- Carries a six-axis arm on its mounting face. Datum: centre of that face, x toward the cable outlet, z up.
- Mounting face: four M6 on Ø110 at 45°, and two Ø5 pins at (10, ±55). A third Ø5 pin, at 204° on Ø110, stands 7 mm up in the foot's hollow and must touch nothing there; if the foot is set half a turn round, the metal behind its earth screw must land on this pin.
- On top, at z = 79: a fixed hub with a spigot Ø40 × 2. It has eight M4 on Ø33, first at 22.5°, and two Ø4 dowels on Ø33 at 0° and 180°, standing 6 mm out of the spigot. Wires come down through its middle.
- A Ø90 housing turns 1 mm above the top.
- A Ø7 lead leaves along +x at z = 7.5. A rubber grommet on it slides into the outlet from below and fills it: 10 wide, 12.5 high and 8 deep, with a key 4.4 × 16 at its inner end. A flat bar grips the lead from below: upper face at z = 4, two M3 at (50, ±15). The bar carries the lead's earth lug, so its seat on the foot stays bare metal.
- An M4 earth screw must be reachable from outside.
- Peak moment 107 N m. Splash and dust.
- 300 a year; no die-casting tool.

A hollow flared shape with inside pockets suits a sand casting round one core, and the volume doesn't pay for a die. A356 is tempered to T6.

- **Body:** it flares from Ø90 to Ø128 to reach the bolts. With 5 mm walls the neck sees about 4 MPa at 107 N m, so casting sets the wall, not strength. The draft is 1.5°.
- **Bolts:** recesses in the flare let a key reach four seats at z = 19. The core is notched to match, which keeps metal behind them.
- **Pins:** one round hole and one slot, so the pins' spacing can't jam.
- **Top:** a 12.5 mm end wall gives the M4 screws 10 mm of thread below the 2.5 mm recess. A Ø24 way passes the wires.
- **Lead:** a milled bed at z = 10.2 leaves 6.2 mm above the bar, a squeeze of 0.8 mm.

The part in CadQuery (millimetres):

```python
"""Foot."""

from math import cos, radians, sin, tan
import cadquery as cq

SHOULDER_HEIGHT = 140  # mounting face to axis 2
SHOULDER_OFFSET = 115  # axis 1 to the middle of the upper arm
SEAM = 1  # gap at each turning seam
SLIP = 0.03  # a pilot is this much under its bore
LEAD = 0.5  # lead-in chamfer
PITCH = {3: 0.5, 4: 0.7}
NOSE_RECESS = 2.5
PIN_FLOAT = 1  # of a hub's pin along its slot
ZERO_MARK = (1.5, 1, 3)  # notches on both sides of a seam, in line in the middle of its range: width, depth, length

# The large joint module
JOINT_D = 90  # housing
AXIS_Z = 60  # seam to the branch's axis
BRANCH = SHOULDER_OFFSET - AXIS_Z - SEAM  # axis to the branch's face
ROLLER_BORE = 40  # crossed roller bearing
HUB_SCREWS = (8, 4, 33)  # count, thread, circle
HUB_PIN = (4, 12)  # two dowels: diameter, length
END_WALL = BRANCH - JOINT_D / 2 + 3.5
WAY_D = ROLLER_BORE * 0.8 - 8
PIN_SLOT = (HUB_PIN[0], NOSE_RECESS + HUB_PIN[1] / 2)  # width, with no play, and depth

FOOT_D, FOOT_RIM, FOOT_NECK_D, FOOT_NECK_Z, FOOT_WALL = 128, 14, 90, 63, 5
FOOT_HEIGHT = SHOULDER_HEIGHT - AXIS_Z - SEAM
FOOT_CIRCLE, FOOT_HOLE, FOOT_SEAT = 110, 6.7, 19
FOOT_BOLT_HEAD = (12, 1.6)  # counterbore: diameter, depth
FOOT_PIN, FOOT_PIN_AT, FOOT_SLOT = 5, (10, 55), 8
FOOT_PIN_DEPTH = 10
SAND_DRAFT = 1.5
LEAD_D, LEAD_Z, OUTLET_WIDTH = 7, 7.5, 10  # the arm's lead, and its notch on the foot's +x side
BAR_X = 50
BAR_SPAN = 30
BAR_Z, BAR_SEAT, LEAD_GRIP = LEAD_Z - LEAD_D / 2, 12, 0.8
OUTLET_HEIGHT, OUTLET_DEPTH, OUTLET_KEY = BAR_Z + LEAD_D + 1.5, 8, (4.4, 16)
OUTLET_KEY_X, GRIP_Z = FOOT_D / 2 - OUTLET_DEPTH + OUTLET_KEY[0] / 2, BAR_Z + LEAD_D - LEAD_GRIP
EARTH_ANGLE = 24


def turned(*corners):
    """A round piece, from corners (diameter, z) or (diameter, z, chamfer) of its half section."""
    spots, points = [cq.Vector(c[0] / 2, c[1]) for c in corners], []
    for i, corner in enumerate(corners):
        neighbours = (spots[i - 1], spots[(i + 1) % len(spots)])
        points += [spots[i] + (n - spots[i]).normalized() * corner[2] for n in neighbours] if len(corner) == 3 else [spots[i]]
    points = [(p.x, p.y) for p in points]
    return cq.Workplane("XZ").polyline(points).close().revolve(360, (0, 0, 0), (0, 1, 0))


def vee(z, apex, nose, spread):
    """A round-nosed V that opens along +x from its apex: the section of a bolt recess, and of the lobe behind it."""
    s, c, draft = sin(radians(spread)), cos(radians(spread)), z * tan(radians(SAND_DRAFT))
    apex, nose = apex - draft, nose + draft
    x, y = apex + nose * (1 - s), nose * c
    return (
        cq.Workplane("XY", origin=(0, 0, z))
        .moveTo(x, -y)
        .threePointArc((apex, 0), (x, y))
        .lineTo(x + 30 * c, y + 30 * s)
        .lineTo(80, 0)
        .lineTo(x + 30 * c, -y - 30 * s)
        .close()
        .val()
    )


def lobe(z, apex, nose, spread, angle=0.0):
    """A drafted V from z to the neck, turned about the foot's axis."""
    body = cq.Solid.makeLoft([vee(h, apex, nose, spread) for h in (z, FOOT_NECK_Z)])
    return cq.Workplane(obj=body).rotate((0, 0, 0), (0, 0, 1), angle)


def blind_thread(places, d, depth):
    """Blind tapped holes along the normal of their workplane, drilled beyond the thread."""
    thread = places.circle(d / 2).extrude(depth)
    core = places.circle((d - PITCH[d]) / 2).extrude(depth + 2 * PITCH[d])
    return thread.union(core)


def foot_room():
    """The foot's hollow, with lobes behind the bolt recesses, and for the earth screw, the pins and the clamp bar."""
    slope, top, rim, neck = tan(radians(SAND_DRAFT)), FOOT_HEIGHT, FOOT_D - 2 * FOOT_WALL, FOOT_NECK_D - 2 * FOOT_WALL
    room = turned((0, 0), (rim, 0), (rim - 2 * slope * FOOT_RIM, FOOT_RIM), (neck, FOOT_NECK_Z), (neck - 1, top - 7, 2),
                  (54, top - 7), (42, top - END_WALL), (0, top - END_WALL))
    for angle in range(45, 360, 90):
        room = room.cut(lobe(-5, 44.5, 12, 50, angle))
    room = room.cut(lobe(BAR_Z - 1.5, 50.5, 6, 30, EARTH_ANGLE))
    for side in (-1, 1):
        room = room.cut(lobe(-5, FOOT_PIN_AT[1] - 7, 6, 30, 90 * side).translate((FOOT_PIN_AT[0], 0, 0)))
        room = room.cut(lobe(BAR_Z - 1.5, BAR_X - 4.5, 4.5, 10).translate((0, side * BAR_SPAN / 2, 0)))
    pad = (  # pad that the lead is clamped on
        cq.Workplane("XY", origin=(BAR_X + 9, 0, GRIP_Z - 1.6))
        .rect(20, BAR_SPAN)
        .extrude(40, taper=-SAND_DRAFT)
    )
    return room.cut(pad)


def foot_skin():
    """The foot's outside."""
    slope, top = tan(radians(SAND_DRAFT)), FOOT_HEIGHT
    skin = turned((0, 0), (FOOT_D, 0), (FOOT_D - 2 * slope * FOOT_RIM, FOOT_RIM), (FOOT_D - 3, FOOT_SEAT + 2), (FOOT_NECK_D, FOOT_NECK_Z, 3),
                  (FOOT_NECK_D - 2 * slope * (top - FOOT_NECK_Z), top), (0, top))
    for angle in range(45, 360, 90):  # bolt recesses
        skin = skin.cut(lobe(FOOT_SEAT + FOOT_BOLT_HEAD[1], 48.8, 6.2, 25, angle))
    return skin


def hub_seat(body):
    """Cuts the recess that centres a hub, the cable way, the threads, and the radial slots in which its pins take torque."""
    d = ROLLER_BORE
    recess = turned((0, 0), (d + 2 * LEAD, 0), (d, -LEAD), (d, -NOSE_RECESS), (WAY_D, -NOSE_RECESS), (WAY_D, -END_WALL), (0, -END_WALL))
    body = body.cut(recess.translate((0, 0, FOOT_HEIGHT)))

    count, m, circle = HUB_SCREWS
    width, slot_depth = PIN_SLOT
    slots = (
        cq.Workplane("XY", origin=(0, 0, FOOT_HEIGHT))
        .polarArray(circle / 2, 0, 360, 2)
        .slot2D(PIN_FLOAT + width, width)
        .extrude(-slot_depth)
    )
    threads = (
        cq.Workplane("XY", origin=(0, 0, FOOT_HEIGHT - NOSE_RECESS))
        .polarArray(circle / 2, 180 / count, 360, count)
        .circle(m / 2)
        .extrude(NOSE_RECESS - END_WALL)
    )

    # the two notches in the rim at the turning seam
    width, depth, length = ZERO_MARK
    marks = (
        cq.Workplane("XY", origin=(0, 0, FOOT_HEIGHT))
        .polarArray(JOINT_D / 2 - 1 + depth, 90, 360, 2)
        .slot2D(4 * depth, width)
        .extrude(-length)
    )
    return body.cut(slots).cut(threads).cut(marks)


foot = hub_seat(foot_skin().cut(foot_room()))

# outlet
outlet = (
    cq.Workplane("XY", origin=(FOOT_D / 2, 0, 0))
    .rect(2 * OUTLET_DEPTH, OUTLET_WIDTH)
    .extrude(OUTLET_HEIGHT)
    .edges("|Z")
    .fillet(2)
)
outlet_key = (
    cq.Workplane("XY", origin=(OUTLET_KEY_X, 0, 0))
    .rect(*OUTLET_KEY)
    .extrude(OUTLET_HEIGHT)
    .edges("|Z")
    .fillet(2)
)
foot = foot.cut(outlet).cut(outlet_key)

# milled bed that sets the grip on the lead
foot = foot.cut(cq.Workplane("XY", origin=(BAR_X + 2, 0, 0)).rect(16, OUTLET_WIDTH).extrude(GRIP_Z))

# seat of the clamp bar
foot = foot.cut(cq.Workplane("XY", origin=(BAR_X, 0, 0)).slot2D(BAR_SPAN + BAR_SEAT, BAR_SEAT, 90).extrude(BAR_Z))

# pin slot and pin hole
pin_slot = (
    cq.Workplane("XY", origin=(FOOT_PIN_AT[0], -FOOT_PIN_AT[1], 0))
    .slot2D(FOOT_SLOT, FOOT_PIN + SLIP, 90)
    .extrude(FOOT_PIN_DEPTH)
)
pin_hole = cq.Workplane("XY", origin=(*FOOT_PIN_AT, 0)).circle(FOOT_PIN / 2).extrude(FOOT_PIN_DEPTH)
foot = foot.cut(pin_slot).cut(pin_hole)

# foot bolts
bolts = cq.Workplane("XY").polarArray(FOOT_CIRCLE / 2, 45, 360, 4)
bolt_heads = cq.Workplane("XY", origin=(0, 0, FOOT_SEAT)).polarArray(FOOT_CIRCLE / 2, 45, 360, 4)
foot = (
    foot.cut(bolts.circle(FOOT_HOLE / 2).extrude(FOOT_SEAT + FOOT_BOLT_HEAD[1]))
    .cut(bolt_heads.circle(FOOT_BOLT_HEAD[0] / 2).extrude(FOOT_BOLT_HEAD[1]))
)

# threads of the clamp bar
bar_places = cq.Workplane("XY", origin=(BAR_X, 0, BAR_Z)).pushPoints([(0, -BAR_SPAN / 2), (0, BAR_SPAN / 2)])
foot = foot.cut(blind_thread(bar_places, 3, 7))

# earth screw, inward from the rim
ex, ey = cos(radians(EARTH_ANGLE)), sin(radians(EARTH_ANGLE))
earth = cq.Workplane(cq.Plane(origin=(FOOT_D / 2 * ex, FOOT_D / 2 * ey, 7), xDir=(0, 0, 1), normal=(-ex, -ey, 0)))
foot = foot.cut(blind_thread(earth, 4, 9)).cut(earth.circle(9 / 2).extrude(1.7))

result = foot
```
